- Horizontal bar on the head of a glue dispensing robot, carrying two valves side by side.
- Datum: the bar's middle.
- Behind it, a flat plate 110 wide holds it by two M5 screws at ±35.
- Two valve clamps, each 25 wide, hook over its front and top faces, which are both 25 across. One M5 screw from above draws each down. The valves' axes lie 37 mm in front of the datum, and their tips 78.5 mm below it.
- Customers set the nozzle spacing anywhere from 220 to 270 mm, with a hex key and no drilling.
- Load: 3 kg of tooling in all, half at each valve. The tips must not sag visibly.
- Glue drips on it and is wiped off.
- One per robot, 300 a year.

Free setting of the spacing rules out fixed threads, so the bar is a T-slot profile: 25 x 25 mm, 6063-T6, with a slot in each face for M5 nuts. The rear slot takes the plate's screws and the top slot the clamps. The shop only saws it to length; there is nothing to drill.

At 305 mm, the bar supports the full width of both clamps up to a spacing of 280 mm.

Stiffness is ample. With the clamps at 244 mm, 15 N hangs 87 mm outside the nearer plate screw. The slotted section has about 20,000 mm⁴, so the bar bends 15 x 87³ / (3 x 69,000 x 20,000) = 0.002 mm. Twist counts for more, as each valve hangs 37 mm in front. With a torsion constant of roughly 1,800 mm⁴, the bar turns 15 x 37 x 87 / (26,000 x 1,800) = 0.001 rad, which lowers the tips by 0.04 mm and swings them back by 0.08 mm. Neither can be seen. Any movement that shows will come from the screwed joints.

The profile is anodised, which stands up to wiping. But a cloth only reaches the faces: the slots are 6.2 mm wide and 8 mm deep, and glue that sets in the top one stops the clamps' nuts from sliding. So flush snap-in cover strips close all four slots. The front and bottom ones are 305 mm long, and the front one runs on under the clamps. At the rear, one of 97.5 mm lies on either side of the plate. In the top slot the strips stop at the clamps' nuts, which are 12 mm long, so each clamp hides 6.5 mm of slot on either side of its nut. One set of ready-cut strips therefore serves 10 mm of spacing, and five sets go with the robot: 207, 217, 227, 237 and 247 mm for between the nuts, with two each of 31, 26, 21, 16 and 11 mm for outside them. At a spacing of 244 mm, the 227 and 21 mm strips are in. Customers change them by hand, with nothing to cut. All the strips are bought ready cut, and the model below is the bar alone.

The part in CadQuery (millimetres):

```python
"""Crossbar, without its bought cover strips."""

import cadquery as cq

BAR = 25
BAR_L = 305


def symmetric(*half):
    """A closed outline from the corners of its right half."""
    return [*half, *[(-x, y) for x, y in reversed(half)], half[0]]


def crossbar_section():
    """25 x 25 profile with four 6 mm T-slots."""
    slot = symmetric((2.9, 4.5), (6, 7.6), (6, BAR / 2 - 2), (3.1, BAR / 2 - 2), (3.1, BAR / 2))
    turns = [cq.Location((0, 0, 0), (0, 0, 1), angle) for angle in (0, 90, 180, 270)]
    return (
        cq.Sketch()
        .rect(BAR, BAR)
        .vertices()
        .fillet(1.5)
        .reset()
        .circle(2.1, mode="s")
        .push(turns)
        .polygon(slot, mode="s")
        .reset()
    )


result = cq.Workplane("YZ").placeSketch(crossbar_section()).extrude(BAR_L / 2, both=True)
```
